- Carries a transport wheel at the front end of a helicopter's landing skid.
- Datum: the centre of the skid's cut end. The skid is a level tube, 22 mm outside, running aft. With the machine standing on its skids, the ground is 14 mm below the datum, and neither bracket nor wheel may reach lower.
- Wheel: 88 mm across, 12 mm hub, on an M6 axle 20 mm ahead of the datum and 31 mm above it. It runs on the inboard side and must clear whatever surrounds the skid.
- The skid's open end has to be covered.
- Load: 150 N on the wheel, 300 N over a stone, acting about 21 mm inboard of the skid's axis.
- One part for left and right.
- Mud, rain, crop chemicals.
- 400 a year.

Socket, end cap, arm and axle boss point in different directions, and 400 a year is too few for a mould. Sintered PA12 makes them in one piece and shrugs off water and mud.

The socket is 28 mm outside with a 22.3 mm bore, so the skid slides in with room for epoxy. It grips 28 mm of tube, and 4 mm of material closes the end.

A 12 mm thick arm rises to the axle boss, which is 30 mm long, 15 mm on each side of the middle. That holds the wheel's hub just outside the 14 mm radius of the socket. Since both sides are equal, the same part fits left and right.

The offset wheel twists the arm: 300 N × 21 mm = 6.3 N m. On a section of about 22 × 12 mm this bends with some 12 MPa, a quarter of what the nylon stands.

The model, in FreeCAD:

```python
"""Wheel bracket."""

import FreeCAD as App
import Part
from FreeCAD import Vector

X = Vector(1, 0, 0)
Y = Vector(0, 1, 0)
GLUE_GAP = 0.3  # on the diameter of a tube in a printed socket or on a spigot, filled with epoxy
SKID_D = 22
SKID_Z = 14
SKID_X = (-345, 297)
WHEEL_X = -365
WHEEL_Z = 45

AXLE = Vector(WHEEL_X - SKID_X[0], 0, WHEEL_Z - SKID_Z)


def make_wheel_bracket():
    socket = Part.makeCylinder(SKID_Z, 32, Vector(-4, 0, 0), X)

    top = AXLE + Vector(3, 0, 11)
    back = AXLE + Vector(-11, 0, 2)
    corners = [Vector(0, 0, -10), Vector(14, 0, 10), top, back, Vector(-6, 0, -10)]
    profile = Part.makePolygon([c - Y * 6 for c in corners + corners[:1]])
    web = Part.Face(profile).extrude(Y * 12)
    rounded = [e for e in web.Edges
               if min(e.CenterOfMass.distanceToPoint(c) for c in (top, back)) < 0.01]
    web = web.makeFillet(7, rounded)

    hub = Part.makeCylinder(15 / 2, 30, AXLE - Y * 15, Y)
    body = socket.multiFuse([web, hub]).removeSplitter()

    tube = Part.makeCylinder((SKID_D + GLUE_GAP) / 2, 30, Vector(0, 0, 0), X)
    bore = Part.makeCylinder(6.3 / 2, 30, AXLE - Y * 15, Y)
    return body.cut(tube).cut(bore).removeSplitter()


result = make_wheel_bracket()
Part.show(result)
```
